Each leg of an eight-legged walking toy is moved by a flat link that rides on a crank pin with a 5.3 mm journal and steers two other pieces on its outer side. With the crank pin as datum, a rocker 2.4 mm thick pivots 18.5 mm along the link, and the leg, 3 mm thick, pivots at 41 mm. Both have 4 mm eyes with two opposite notches, 2 mm wide and 6 mm across their ends, which in walking stay at least 35° away from the link's length. A child joins them without tools. If one leg is held while the motor stalls, the crank pin pushes with 13 N; bosses on the case behind leave 3 mm for the link, and 800,000 are needed a year.

Both outer pivots become bayonet studs moulded on the link. Each is 3.8 mm thick and has two lugs, 5.6 mm across and 1.6 mm wide, that lie along the link. They pass the notches only when these are turned in line, which never happens in walking. The lugs leave each mate 0.4 mm of play.

The link is 2 mm thick ABS. The held leg bends it most at the rocker's pivot, with 13 × 18.5 = 240 N mm. I therefore bow the sides to 7.6 mm near that point and let them narrow to 6 mm at the ends, where they blend into round eyes. Less the 2 mm opening under the lugs, the stress there is about 13 MPa.

Those openings let the mould reach the undersides of the lugs from behind, so no slides are needed. The crank eye is 5.5 mm, for 0.2 mm of play.

The model, in build123d:

```python
"""Coupler."""

from math import radians, tan
from build123d import *

DRAFT = 1
FINE_DRAFT = 0.6
PLAY = 0.2  # in moulded pivots and between moving layers
LEAD_IN = 0.3
EDGE_R = 0.5
PIN_TO_ELBOW, ELBOW_TO_KNEE = 18.5, 22.5
COUPLER_L = PIN_TO_ELBOW + ELBOW_TO_KNEE
EYE_D = 4
STUD_D = EYE_D - PLAY
LUG_SPAN, LUG_W, LUG_T = 5.6, 1.6, 1.2
WINDOW_SPAN, WINDOW_W = 6.2, 2  # the mould reaches the lugs through these windows
LINK_T = 2
COUPLER_W, COUPLER_NECK_W, COUPLER_BLEND_R, COUPLER_END_D, CRANK_EYE_D = 7.6, 6, 2, 8.2, 9
JOURNAL_HOLE = 5.5
LEG_T = 3
LOWER_ROCKER_T = 2.4
UP = (Align.CENTER, Align.CENTER, Align.MIN)


def lug_window(base_t, link_t):
    """The room for the mould's blades: through a base under z = 0, up to the lugs."""
    with BuildPart() as window:
        with BuildSketch(Plane.XY.offset(-base_t)):
            Circle(WINDOW_SPAN / 2)
            Rectangle(WINDOW_SPAN + 1, WINDOW_W, mode=Mode.INTERSECT)
        extrude(amount=base_t + link_t + 2 * PLAY, taper=FINE_DRAFT)
    return window.part


def stud(base_t, link_t):
    """A bayonet stud for a link of that thickness, its lugs along x; its root bridges the window in the base under z = 0."""
    under = link_t + 2 * PLAY
    with BuildPart() as part:
        with Locations((0, 0, under)):
            Cylinder(LUG_SPAN / 2, LUG_T, align=UP)
        chamfer(part.edges().sort_by(Axis.Z)[-1], LEAD_IN)
        Box(LUG_SPAN + 1, LUG_W, under + LUG_T, align=UP, mode=Mode.INTERSECT)
        add(tapered(STUD_D, under + LUG_T + LEAD_IN + PLAY, FINE_DRAFT))
        chamfer(part.edges().sort_by(Axis.Z)[-1], LEAD_IN)
        add(tapered(STUD_D, base_t, FINE_DRAFT), rotation=(180, 0, 0))
    return part.part


def tapered(bottom_d, height, draft=DRAFT):
    """A drafted boss or hole on z = 0."""
    with BuildPart() as part:
        Cone(bottom_d / 2, bottom_d / 2 - height * tan(radians(draft)), height, align=UP)
    return part.part


def flat_edges(part):
    """The edges of the top and bottom faces."""
    faces = part.faces().filter_by(Plane.XY).sort_by(Axis.Z)
    return faces[0].outer_wire().edges() + faces[-1].outer_wire().edges()


COUPLER_STUDS = [(PIN_TO_ELBOW, LOWER_ROCKER_T), (COUPLER_L, LEG_T)]

with BuildPart() as coupler:
    with BuildSketch() as outline:
        with BuildLine():
            for way in (1, -1):
                ThreePointArc((0, way * COUPLER_NECK_W / 2), (COUPLER_L / 2, way * COUPLER_W / 2), (COUPLER_L, way * COUPLER_NECK_W / 2))
            for x in (0, COUPLER_L):
                Line((x, -COUPLER_NECK_W / 2), (x, COUPLER_NECK_W / 2))
        make_face()
        Circle(CRANK_EYE_D / 2)
        with Locations((COUPLER_L, 0)):
            Circle(COUPLER_END_D / 2)
        fillet([v for v in outline.vertices() if 0 < v.X < COUPLER_L and abs(v.Y) > 1], COUPLER_BLEND_R)
    extrude(amount=LINK_T)
    fillet(flat_edges(coupler.part), EDGE_R)
    Cylinder(JOURNAL_HOLE / 2, LINK_T, align=UP, mode=Mode.SUBTRACT)
    chamfer([e for e in coupler.edges().filter_by(GeomType.CIRCLE) if abs(e.radius - JOURNAL_HOLE / 2) < 0.01], LEAD_IN)
    for x, link_t in COUPLER_STUDS:
        with Locations((x, 0, LINK_T)):
            add(lug_window(LINK_T, link_t), mode=Mode.SUBTRACT)
            add(stud(LINK_T, link_t))

result = coupler.part
```
